- In a fire nozzle, ties the baffle at the front to the spring that pulls it shut. The two slide 13 mm forward as pressure rises.
- Datum: the baffle's rear face. The baffle is threaded M12 through its 32 mm.
- Guide: a 16.1 mm bore, from 16 to 48 mm behind the datum.
- Spring seat: front face 156 mm behind the datum, 5 mm thick, 12.2 mm hole. Its sleeve, bored 16.2 mm, reaches forward round the stem.
- Behind the seat comes an M12 lock nut, 14.4 mm high.
- Pull: 1.4 MPa on an 82 mm baffle, 7.4 kN.
- Constantly wetted by hydrant or pond water; must not seize.
- 40 a year.

Baffle and spring seat must stay exactly 156 mm apart, or the spring's preload changes. I therefore make the stem 16 mm thick over that length, with a square shoulder at each end, and tighten both parts against the shoulders.

304 stainless resists the water. The piece is turned on a centre, because it is 206 mm long and slender.

Both ends carry M12 threads, with a relief 4 mm wide and 9.5 mm across at the shoulder. The parts can then seat fully. The relief is the weakest section: 7,400 N / 71 mm² = 104 MPa, about half of 304's yield.

The front end is 30 mm long and stops 2 mm inside the baffle's face, out of the jet. The rear end is 20 mm, just enough for the 5 mm seat and the 14.4 mm nut. In the guide the stem has 0.1 mm of play.

CAD program (OpenSCAD, mm):

```openscad
// Baffle stem. It lies along z, which points forward; the baffle's rear face, the datum, is at z = 306.

$fn = 96;

NOZZLE_LIP = 329;
BAFFLE_AT = NOZZLE_LIP - 23;
STEM_START = 130;
STEM_END = BAFFLE_AT + 30;
CHAMFER = 1.2;

// Corners (diameter, height)
BAFFLE_STEM = [
    [0, STEM_START],
    [12 - 2 * CHAMFER, STEM_START],
    [12, STEM_START + CHAMFER],
    [12, 146],
    [9.5, 146],
    [9.5, 150],
    [16, 150],
    [16, BAFFLE_AT],
    [9.5, BAFFLE_AT],
    [9.5, BAFFLE_AT + 4],
    [12, BAFFLE_AT + 4],
    [12, STEM_END - CHAMFER],
    [12 - 2 * CHAMFER, STEM_END],
    [0, STEM_END]
];

// A round piece about z, from corners (diameter, height).
module turn(profile) {
    rotate_extrude()
        polygon([for (p = profile) [p[0] / 2, p[1]]]);
}

turn(BAFFLE_STEM);
```
